A bought gripper doesn't fit the robot's tool flange, so a piece between them must join the two bolt patterns. On the robot's side is an ISO 9409-1-50-4-M6 flange: 63 mm across, 31.5 mm recess, four M6 threads 10 mm deep on a 50 mm circle at 22.5°, 112.5°, 202.5° and 292.5°, and a 6 mm dowel hole on that circle at 337.5°. The gripper's round foot, also 63 mm, seats 30 mm from the flange, with four M4 screws on a 52 mm circle at 45°, 90°, 225° and 270° that reach 6 mm in. Tool and load weigh up to 3 kg, and the wrist's drives peak at 28 N m. Yearly need: 50.

With round faces at both ends, this is a turned piece: 63 mm across, 30 mm long, in 6061. A 2 mm spigot, 0.03 mm under the flange's recess, centres it. The holes are milled afterwards.

The two bolt circles nearly coincide, so the screws have to share the ring by angle. Each M4 thread stands 22.5° from an M6 hole, which leaves about 2.5 mm of metal between them.

The M6 screws go in first, from the gripper's side. Their heads drop into 11 mm counterbores that leave 8 mm to clamp, so an M6 x 16 has 8 mm in the flange, and the gripper's foot then covers them. Outside each counterbore the wall is only 1 mm; it carries nothing.

A dowel pressed 6 mm into the back fixes the adapter's angle on the flange. It doesn't place the gripper, which has to come off before the M6 screws can be reached. In the usual 4.5 mm holes, the M4 screws let the gripper shift 0.25 mm each way and turn about half a degree, so its grip position must be taught again after each refit. A 20 mm bore runs through the middle.

CAD program (build123d, mm):

```python
"""Gripper adapter."""

import math
from build123d import *

DOWN = (Align.CENTER, Align.CENTER, Align.MAX)
FLIP = Rot(180, 0, 0)
PITCH = {2: 0.4, 2.5: 0.45, 3: 0.5, 4: 0.7, 5: 0.8, 6: 1, 8: 1.25, 10: 1.5}
CLEAR = {2.5: 2.9, 3: 3.4, 4: 4.5, 5: 5.5, 6: 6.6, 8: 9, 10: 11}
HEAD = {2.5: (4.5, 2), 3: (5.5, 2.5), 4: (7, 3), 5: (8.5, 4), 6: (10, 5), 8: (13, 6), 10: (16, 8)}  # ISO 4762: head, key
FIT = 0.03  # play of a pilot, taken off the shaft
TIGHT = 0.02  # interference of a dowel


def tapped(d, depth, through=False):
    """A tapped hole at each current location; a blind one is drilled two pitches deeper."""
    Cylinder(d / 2, depth, align=DOWN, mode=Mode.SUBTRACT)
    if not through:
        Cylinder((d - PITCH[d]) / 2, depth + 2 * PITCH[d], align=DOWN, mode=Mode.SUBTRACT)


def bored(d, depth):
    Cylinder(d / 2, depth, align=DOWN, mode=Mode.SUBTRACT)


def counterbored(d, depth, sunk):
    bored(CLEAR[d], depth)
    bored(HEAD[d][0] + 1, sunk)


def reamed(d, depth):
    """A blind dowel hole; its drill goes deeper than the reamer."""
    bored(d, depth)
    bored(round(d) - 0.2, depth + 1)


def circle_of(d, angles, z=0):
    return [Rot(0, 0, a) * Pos(d / 2, 0, z) for a in angles]


def broken(corners):
    """An outline of (r, z) corners; a third number chamfers that corner."""
    points = []
    for k, (r, z, *size) in enumerate(corners):
        for other in (corners[k - 1], corners[(k + 1) % len(corners)]) if size else ():
            share = size[0] / math.dist((r, z), other[:2])
            points.append((r + (other[0] - r) * share, z + (other[1] - z) * share))
        points += [] if size else [(r, z)]
    return points


def lathe_section(corners):
    return Face(Wire.make_polygon([(r, 0, z) for r, z in broken(corners)]))


FLANGE_D = 63
FLANGE_CIRCLE = 50
FLANGE_RECESS = 31.5
FLANGE_DOWEL = 6
FLANGE_ANGLES, FLANGE_DOWEL_ANGLE = (22.5, 112.5, 202.5, 292.5), 67.5
ADAPTER = 30
ADAPTER_GRIP = 8
GRIPPER_CLOCK = 90  # taken off the flange's own dowel angle, which brings the hole to 337.5 degrees here


def gripper_adapter_outline():
    spigot = (FLANGE_RECESS - FIT) / 2
    return [(10, -2), (spigot, -2, 0.5), (spigot, 0), (FLANGE_D / 2, 0, 0.5), (FLANGE_D / 2, ADAPTER, 0.5), (10, ADAPTER, 0.5)]


def gripper_screws(z):
    return circle_of(FLANGE_CIRCLE + 2, (45, 90, 225, 270), z)


with BuildPart() as adapter:
    revolve(lathe_section(gripper_adapter_outline()), Axis.Z)
    with Locations(*circle_of(FLANGE_CIRCLE, FLANGE_ANGLES, ADAPTER)):
        counterbored(6, ADAPTER, ADAPTER - ADAPTER_GRIP)
    with Locations(*gripper_screws(ADAPTER)):
        tapped(4, 8)
    with Locations(circle_of(FLANGE_CIRCLE, [FLANGE_DOWEL_ANGLE - GRIPPER_CLOCK])[0] * FLIP):
        reamed(FLANGE_DOWEL - TIGHT, 6)

result = adapter.part
```
